- Job: closes the stack of controller boards on a small quadcopter, ties its standoffs together and holds up a light bracket of a few grams.
- Datum: centre of the craft, x right as seen from the front, y aft, z up.
- Standoffs of 6 mm with M3 threads stand at (0, ±21) and (24.5, 0). The hole pattern has a fourth place at (-24.5, 0), which is left without a standoff.
- The light bracket hangs below from one M2 thread at (0, -14.5). The screw must sit flush on top.
- Four propellers, 63.6 mm across, turn about (±42.5, ±42.5). Their blades pass less than 2 mm below the level of this plate's underside, and their inflow must stay open.
- Indoor use, and low mass matters.
- Needed: 20 a year.

A rectangle round these standoffs would put its corners about 20 mm from the rotor axes, right over the blades. I join the four places as a diamond instead and add a rim of 5.5 mm. Its sides then pass 38.5 mm from each axis, 6.7 mm outside the blade tips.

The plate is 7075-T6, 2.5 mm thick, routed from sheet, tumbled and anodised black. That thickness takes the 90 degree countersink for the M2 screw, which is 1.15 mm deep, and leaves 1.35 mm under it. A 13 mm window turned by 45 degrees follows the diamond and saves 1.2 g. Two 6 mm holes flank it at x = ±15. The M3 holes are 3.2 mm.

CAD program (build123d, mm):

```python
"""Top plate."""

from build123d import *

CUT = Mode.SUBTRACT
M2_CLEAR = 2.2
M3_CLEAR = 3.2
M2_SINK_D = 4.5
PLATE_T = 2.5
WINDOW_R = 2
POST_X, POST_Y = 24.5, 21
POST_SEATS = [(0, -POST_Y), (POST_X, 0), (0, POST_Y), (-POST_X, 0)]
TOP_RIM = 5.5
TOP_WINDOW, TOP_VENT_D, TOP_VENT_X = 13, 6, 15
HANGER_Y = 6.5

with BuildPart() as part:
    with BuildSketch():
        Polygon(*POST_SEATS, align=None)
        offset(amount=TOP_RIM)
        RectangleRounded(TOP_WINDOW, TOP_WINDOW, WINDOW_R, rotation=45, mode=CUT)
    extrude(amount=PLATE_T)
    with Locations(*POST_SEATS):
        Hole(M3_CLEAR / 2)
    with Locations((-TOP_VENT_X, 0), (TOP_VENT_X, 0)):
        Hole(TOP_VENT_D / 2)
    with Locations((0, HANGER_Y - POST_Y, PLATE_T)):
        CounterSinkHole(M2_CLEAR / 2, M2_SINK_D / 2, counter_sink_angle=90)

result = part.part
```
